This shaft sits across the top of a lift cylinder and carries the two chain sheaves of a stacker's mast. It doesn't turn. 200 a year.

Distances count along the shaft from the middle of the yoke that holds it.
- The yoke is 64 mm wide, with a 30 mm bore. A set screw bears on the shaft there.
- One sheave is centred 70 mm to each side. Each turns on two ball bearings, 25 x 52 x 15 mm, with 2 mm between them.
- Outboard of one sheave only, a light plastic cable pulley runs straight on the shaft. It has a 25.2 mm bore and is 20.5 mm long.

At the relief valve's pressure each sheave pulls down with 13.4 kN. The load comes and goes with every lift. Sheaves and pulley must come off for service without taking the shaft out.

Two overhung loads on a fixed shaft mean pulsating bending. It is worst at the yoke's faces, 38 mm from each sheave: 13.4 kN x 38 / 2,640 mm³ = 193 MPa on a diameter of 30 mm. At the step down to the bearings, 16 mm from the load, 24.99 mm sees 140 MPa at a square corner. 42CrMo4 gives the reserve for that corner that a plain structural steel would lack.

So the middle is 29.96 mm and slides into the yoke, and both ends are 24.99 mm for the bearings. The shoulders stand 54 mm out, exactly where the inner bearings begin, and so place both sheaves without spacers.

A circlip outside each sheave holds its bearings. One end is longer, and there the pulley runs between that circlip and a third one with about 0.5 mm of end play. Everything comes off outward. The shaft is 201 mm long, turned from both ends against the tailstock.

CAD program (FreeCAD, mm):

```python
"""Sheave shaft."""

import FreeCAD as App
import Part
from FreeCAD import Vector

SHAFT_D = 30
SHAFT_SHOULDER = 54
PULLEY_Y = 100
PULLEY_W = 16
CHAIN_Y = 70
CLIPS = {20: (19, 1.2, 1.3, 4, 2.6, 3.6), 25: (23.9, 1.2, 1.3, 4.4, 3, 4.2), 30: (28.6, 1.5, 1.6, 5, 3.5, 4.2)}  # DIN 471: groove diameter, ring, groove width, lug, back, gap
SHEAVE_END, SHEAVE_SEAT = CHAIN_Y + 16, 24.99
SHAFT_BOTTOM, SHAFT_TOP = -SHEAVE_END - 3.5, PULLEY_Y + PULLEY_W / 2 + 3.5
SHAFT_GROOVES = (-SHEAVE_END - 1.3, SHEAVE_END, PULLEY_Y + PULLEY_W / 2 + 0.2)


def groove(root, z, width, top=400):
    """A ring to cut a groove down to the root diameter."""
    ring = Part.makeCylinder(top / 2, width, Vector(0, 0, z))
    return ring.cut(Part.makeCylinder(root / 2, width + 2, Vector(0, 0, z - 1)))


seat = Part.makeCylinder(SHEAVE_SEAT / 2, SHAFT_TOP - SHAFT_BOTTOM, Vector(0, 0, SHAFT_BOTTOM))
body = Part.makeCylinder((SHAFT_D - 0.04) / 2, 2 * SHAFT_SHOULDER, Vector(0, 0, -SHAFT_SHOULDER))
shaft = seat.fuse(body).removeSplitter()

# Outer rims of the shoulders and both shaft ends
rims = [e for e in shaft.Edges if isinstance(e.Curve, Part.Circle)
        and (e.Curve.Radius > SHEAVE_SEAT / 2 + 0.1 or abs(e.Curve.Center.z) > SHAFT_SHOULDER + 1)]
shaft = shaft.makeChamfer(0.5, rims)

for z in SHAFT_GROOVES:
    shaft = shaft.cut(groove(CLIPS[25][0], z, CLIPS[25][2]))

result = shaft
Part.show(result)
```
